Design the wrist link that carries a robot's last motor and swings about the bend axis. Origin: bend axis z crossing tool axis x; mm.

The fork's cheeks face it at z = 27 and z = -35. At z = 25 it bolts to a reducer output: Ø12 pilot, six M3 on Ø25, a 2 mm dowel on the same circle midway between two of them, peak 19 N m. At z = -33 it takes a floating bearing, Ø37 × 4, through whose middle the motor's leads enter.

The motor is 40 square on the tool axis, with sockets reaching z = -28. It slides in from the front. Its mounting plate meets the body at x = -29 with M2.5 screws at z = ±11, y = ±24.3 and 3 mm dowels on the same two rows, 5.5 off centre on opposite sides. A rear cap meets it at x = 33.5 with the same screw pattern. The plate and cap are 56 high.

It works indoors; we build 300 a year.

With both ends open this is a short tube, so I mill it from 6061-T6 from both ends and then bore it across. The walls are thin and the seats many, and 300 a year don't ask for a mould.

Outside it is 58 by 56 and leaves 2 mm to each cheek. The room is 41 high, 0.5 mm clear of the motor above and below. It reaches 20.5 to the near side and 29 to the far side, where the sockets and leads need it.

Top and bottom walls are 7.5 mm, which puts the M2.5 threads in their middle. The near wall is 4.5 mm. Its six screws are countersunk from inside, so the motor slides past them. At 2 kN each they grip with 6 × 2 × 0.15 × 12.5 = 22.5 N m, just over the peak of 19. The far wall is 4 mm, as wide as the bearing.

The model, in CadQuery:

```python
"""Wrist body."""

import math
import cadquery as cq


def polar(r, angle, about=(0, 0)):
    return about[0] + r * math.cos(math.radians(angle)), about[1] + r * math.sin(math.radians(angle))


def oblong(z0, z1, y0, y1, r):
    """A bar along the wrist, with rounded long edges."""
    return (
        cq.Workplane("YZ", origin=(WRIST_FRONT + ADAPTER, 0, 0))
        .center((y0 + y1) / 2, (z0 + z1) / 2)
        .rect(y1 - y0, z1 - z0)
        .extrude(WRIST_REAR - WRIST_FRONT - ADAPTER)
        .edges("|X")
        .fillet(r)
    )


LEAD = 0.5
PITCH = {2.5: 0.45}
CLEAR = {3: 3.4}
SUNK_HEAD = 6.7  # ISO 10642 M3
BEARINGS = {"6706": (30, 37, 4)}
CENTRE = [(0, 0)]
MARK_D, MARK_DEEP = 2, 1.2

OUT_CIRCLE, DOWEL = 25, 2
FLAT_PILOT = 12
WRIST_HALF, WRIST_HIGH, WRIST_CORNER, WRIST_FRONT, WRIST_REAR, ADAPTER = 25, 28, 8, -38, 33.5, 9
WRIST_ROOM, WRIST_ROOM_CORNER = 20.5, 6.2
WRIST_FAR, WRIST_CHANNEL = 33, 29  # the cable side is deeper, for the J6 motor's sockets and leads
WRIST_SCREWS = [(x, way * 24.3) for way in (1, -1) for x in (11, -11)]
TAP_CORE, TAP_RUNOUT = 2.5 - PITCH[2.5], 4 * PITCH[2.5]

J6_MOTOR = cq.Workplane("ZY", origin=(WRIST_FRONT + ADAPTER, 0, 0))
WRIST_CAP = cq.Workplane(cq.Plane((WRIST_REAR, 0, 0), (0, 0, -1), (1, 0, 0)))
J5_OUTPUT = cq.Workplane("XY", origin=(0, 0, WRIST_HALF))
J5_SCREW_HEADS = cq.Workplane(cq.Plane((0, 0, WRIST_ROOM), (1, 0, 0), (0, 0, -1)))
J5_BEARING = cq.Workplane(cq.Plane((0, 0, -WRIST_FAR), (1, 0, 0), (0, 0, -1)))
WRIST_MARK = cq.Workplane("ZX", origin=(0, WRIST_HIGH + 1, WRIST_CORNER + 1 - WRIST_FAR))

body = oblong(-WRIST_FAR, WRIST_HALF, -WRIST_HIGH, WRIST_HIGH, WRIST_CORNER).cut(
    oblong(-WRIST_CHANNEL, WRIST_ROOM, -WRIST_ROOM, WRIST_ROOM, WRIST_ROOM_CORNER)
)

# The pilot and the bearing seat, each with a lead-in
body = (
    body.copyWorkplane(J5_OUTPUT)
    .pushPoints(CENTRE)
    .cskHole(FLAT_PILOT, FLAT_PILOT + 2 * LEAD, 90, WRIST_HALF - WRIST_ROOM)
    .copyWorkplane(J5_BEARING)
    .pushPoints(CENTRE)
    .cskHole(BEARINGS["6706"][1], BEARINGS["6706"][1] + 2 * LEAD, 90, WRIST_FAR - WRIST_CHANNEL + 2.5)
)

# The J5 output's dowel and screws, with their heads inside
body = (
    body.copyWorkplane(J5_OUTPUT)
    .pushPoints([polar(OUT_CIRCLE / 2, 30)])
    .hole(DOWEL, 3)
    .copyWorkplane(J5_SCREW_HEADS)
    .polarArray(OUT_CIRCLE / 2, 0, 360, 6)
    .cskHole(CLEAR[3], SUNK_HEAD, 90, WRIST_HALF - WRIST_ROOM)
)

# Tapped holes for the adapter and the cap, and the adapter's dowels
body = (
    body.copyWorkplane(J6_MOTOR)
    .pushPoints(WRIST_SCREWS)
    .cboreHole(TAP_CORE, 2.5, 7, 7 + TAP_RUNOUT)
    .copyWorkplane(WRIST_CAP)
    .pushPoints(WRIST_SCREWS)
    .cboreHole(TAP_CORE, 2.5, 6, 6 + TAP_RUNOUT)
    .copyWorkplane(J6_MOTOR)
    .pushPoints([(way * 5.5, way * WRIST_SCREWS[0][1]) for way in (1, -1)])
    .hole(3, 4)
)

# A zero mark. Each joint has a pair, which line up at its zero to well within the half motor turn that the encoder can't tell
body = body.copyWorkplane(WRIST_MARK).pushPoints(CENTRE).hole(MARK_D, MARK_DEEP + 1)

result = body
```
